On a firefighting robot this part carries water through the tail panel, and must pass the hose's pull and the torque of its fittings to the panel, not to the valve inside. Distances run from the panel's outer face. The valve's G1 1/2 female thread, 19 mm deep, opens 12.9 mm inside; welding may leave it 2.5 mm off centre. The panel has a 56 mm hole, four M6 threads on an 80 mm circle and a 0.5 mm paper gasket. Outside, a pressure reducer with a 15 mm deep G1 1/2 female thread is screwed on, and comes off for cleaning a conical strainer, 37 mm wide at its mouth, which hangs inside by a 44 mm rim. The hose pulls with 400 N; take it sideways at 169 mm. One per robot, 20 yearly.

Valve and panel can't be expected to line up, so the part is screwed into the valve first and bolted to the panel afterwards, up to 2.5 mm off centre. Its 100 × 10 mm flange has four 11 mm holes for M6, which allow 2.5 mm of float; 17 mm washers still cover them.

The inner G1 1/2 thread enters the valve by 15 mm and leaves 4 mm spare for turning on until the flange meets the gasket. The bolt holes line up once a quarter turn, or 0.58 mm of travel; gasket and panel must give by what is left. The outer thread ends 54 mm from the flange's face, and its end carries the strainer's rim. The bore is 38 mm. Two flats, 50 mm apart, hold the part while the reducer is unscrewed, so that no joint inside is disturbed. The M6 cap heads on their 3 mm washers stand 9 mm off the flange, in the way of the spanner's jaws. A thread that ended at 42 mm would leave free only 3 mm of 11.5 mm long flats; the boss is therefore 12 mm longer, and 15 mm of the flats' 23.5 mm is free. The hose then pulls at 181 mm instead of 169 mm, which puts 72 N m on the panel instead of 68 N m, but no farther from the thread's relief.

It is turned from 6061 and clear anodised. The weakest place is the outer thread's relief, 44.5 mm over the bore: 400 N × 145 mm = 58 N m gives 14 MPa.

The model, in CadQuery:

```python
"""Inlet union. z = 0 is the flange's inner face, which lies on the gasket 0.5 outside the panel's outer face; z points outward, away from the valve."""

import cadquery as cq

LEAD_IN = 0.5
ELBOW_R = 38.1
G_THREAD = 47.8
G_RELIEF_D = 44.5
G_LENGTH = 15
HOSE_BORE = 38
SHIM = 0.5  # the paper gasket between flange and panel
BOX_L = 760
TAIL_Y = BOX_L / 2
PAN_Y = 195
NIPPLE_L = 54
VALVE_L = 95
BOSS_D = 56
BOSS_FLATS = 50
VALVE_Y = PAN_Y + ELBOW_R + NIPPLE_L - G_LENGTH + VALVE_L / 2
UNION_D = 50
UNION_OUT = 54  # leaves a spanner 15 of the flats, clear of the flange's screw heads
UNION_FLANGE = (100, 10)
UNION_PCD = 80
UNION_FLOAT = 2.5
UNION_Y = TAIL_Y + SHIM
UNION_IN = VALVE_Y + VALVE_L / 2 - G_LENGTH - UNION_Y


def groove(d, root, z, width):
    """A groove in diameter d, from z on by width."""
    return [(d, z), (root, z), (root, z + width), (d, z + width)]


C = LEAD_IN
UNION_BOSS_END = UNION_OUT - G_LENGTH - 5
UNION_FLATS_Z = UNION_FLANGE[1] + 0.5
UNION_OUTLINE = [(G_THREAD, UNION_IN, 1.5), *groove(G_THREAD, G_RELIEF_D, UNION_IN + G_LENGTH, 5)[:3], (UNION_D, UNION_IN + G_LENGTH + 5, C), (UNION_D, 0), (UNION_FLANGE[0], 0, C), (*UNION_FLANGE, 1),
                 (BOSS_D, UNION_FLANGE[1]), (BOSS_D, UNION_BOSS_END, C), *groove(G_THREAD, G_RELIEF_D, UNION_BOSS_END, 5)[1:], (G_THREAD, UNION_OUT, 1), (HOSE_BORE, UNION_OUT), (HOSE_BORE, UNION_IN)]


def corners(outline):
    """An outline as (radius, z) corners, its chamfers written out."""
    points, out = [cq.Vector(p[0] / 2, p[1]) for p in outline], []
    for k, p in enumerate(points):
        ends = [p + (points[j % len(points)] - p).normalized() * outline[k][2] for j in (k - 1, k + 1)] if len(outline[k]) > 2 else [p]
        out += [(q.x, q.y) for q in ends]
    return out


body = cq.Workplane("XZ").polyline(corners(UNION_OUTLINE)).close().revolve(360, (0, 0, 0), (0, 1, 0))
flats = (
    cq.Workplane("XY", origin=(0, 0, UNION_FLATS_Z))
    .rarray(BOSS_D, 1, 2, 1)
    .rect(BOSS_D - BOSS_FLATS, BOSS_D)
    .extrude(UNION_OUT)
)
screw_holes = (
    cq.Workplane("XY")
    .polarArray(UNION_PCD / 2, 45, 360, 4)
    .circle(3 + UNION_FLOAT)
    .extrude(UNION_FLANGE[1])
)

result = body.cut(flats).cut(screw_holes)
```
